Rotor shaft and drive screw in one, this part turns at up to 2,400 rpm and moves a lens slider 0.5 mm a turn, right hand. Along its axis from the motor's front face, it runs on 0.8 mm balls centred 6.37 mm behind and 24.72 mm ahead, inside safety bores of 1.25 mm; a ring magnet with a 1.22 mm bore, 5.2 mm long, sits centred 3.25 mm behind and needs a seat, and a wall at the front face has a 2.2 mm hole. The slider's fork, 1.75 mm wide, rides on the thread and reaches from 0.65 to 23.75 mm ahead over its travel, and three sprung plastic teeth enter the thread between 2.6 and 21.1 mm ahead; they must climb out when overloaded, at 4 N at most, and during assembly the shaft's end has to slip under them where they rest, 0.59 mm from the axis. The yearly need is 500,000.

At this volume the blank is cold headed from 304 stainless: one die extrudes both 1.2 mm journals and sinks the 90° cones for the balls, so that these are in line. The shop's rolls make only fastening threads, so a lathe cuts this one, and tumbling polishes it.

The crests are 1.7 mm across and leave the fork 0.05 mm. The groove is 0.22 mm deep with a 0.1 mm floor, and its flanks stand at 30°, which lets the teeth climb out. The core is still 1.26 mm. The journals' ends are chamfered to a radius of 0.55 mm, so they slip under the teeth and lift them the last 0.01 mm.

Between rear journal and thread lies a 45° cone. The magnet slides on from behind until its bore meets the cone, which sets its place; the 0.01 mm round the journal is for glue. The shaft is 30.85 mm long.

CAD program (CadQuery, mm):

```python
"""Lead screw. Along z, with z = 0 at the motor's face. Right hand, one start."""

from math import radians, tan
import cadquery as cq

HALF_LENGTH = 3.25
SCREW_D, LEAD = 1.7, 0.5
THREAD_DEPTH, THREAD_ROOT, FLANK = 0.22, 0.1, 30  # flanks that cam the rack out on overload, greased or dry
THREAD_PHASE = 0.2  # where the groove crosses +x
MAGNET_LENGTH = 5.2
SHAFT_FROM, SHAFT_TO = -6.25, 24.6
JOURNAL_D, JOURNAL_CHAMFER, CONE_D = 1.2, 0.05, 0.9
MAGNET_BORE = JOURNAL_D + 0.02
THREAD_FROM, THREAD_TO = (MAGNET_LENGTH + SCREW_D - MAGNET_BORE) / 2 - HALF_LENGTH, 23.4  # the magnet seats on the cone before the thread


def groove_half_width(r):
    return THREAD_ROOT / 2 + (r - SCREW_D / 2 + THREAD_DEPTH) * tan(radians(FLANK))


def screw_profile():
    """Radius and place along the blank, from the rear end to the far end."""
    journal, crest, step = JOURNAL_D / 2, SCREW_D / 2, (SCREW_D - JOURNAL_D) / 2
    return [(journal - JOURNAL_CHAMFER, SHAFT_FROM), (journal, SHAFT_FROM + JOURNAL_CHAMFER), (journal, THREAD_FROM - step), (crest, THREAD_FROM),
            (crest, THREAD_TO), (journal, THREAD_TO + step), (journal, SHAFT_TO - JOURNAL_CHAMFER), (journal - JOURNAL_CHAMFER, SHAFT_TO)]


root, over = SCREW_D / 2 - THREAD_DEPTH, SCREW_D / 2 + 0.03
turn = cq.Wire.makeHelix(1000 * LEAD, 1000 * LEAD, 1000 * root).scale(0.001)
groove = (
    cq.Workplane("XZ")
    .polyline([(root, -THREAD_ROOT / 2), (over, -groove_half_width(over)), (over, groove_half_width(over)), (root, THREAD_ROOT / 2)])
    .close()
    .sweep(turn, isFrenet=True)
    .solids()
    .val()
)
grooves = cq.Workplane().newObject([
    groove.moved(cq.Location((0, 0, THREAD_PHASE + k * LEAD)))
    for k in range(round(THREAD_FROM / LEAD) - 2, round(THREAD_TO / LEAD) + 1)
])

cone = CONE_D / 2
screw = (
    cq.Workplane("XZ")
    .polyline([(0, SHAFT_FROM + cone), (cone, SHAFT_FROM), *screw_profile(), (cone, SHAFT_TO), (0, SHAFT_TO - cone)])
    .close()
    .revolve(360, (0, 0), (0, 1))
    .cut(grooves, tol=1e-5)
)

result = screw
```
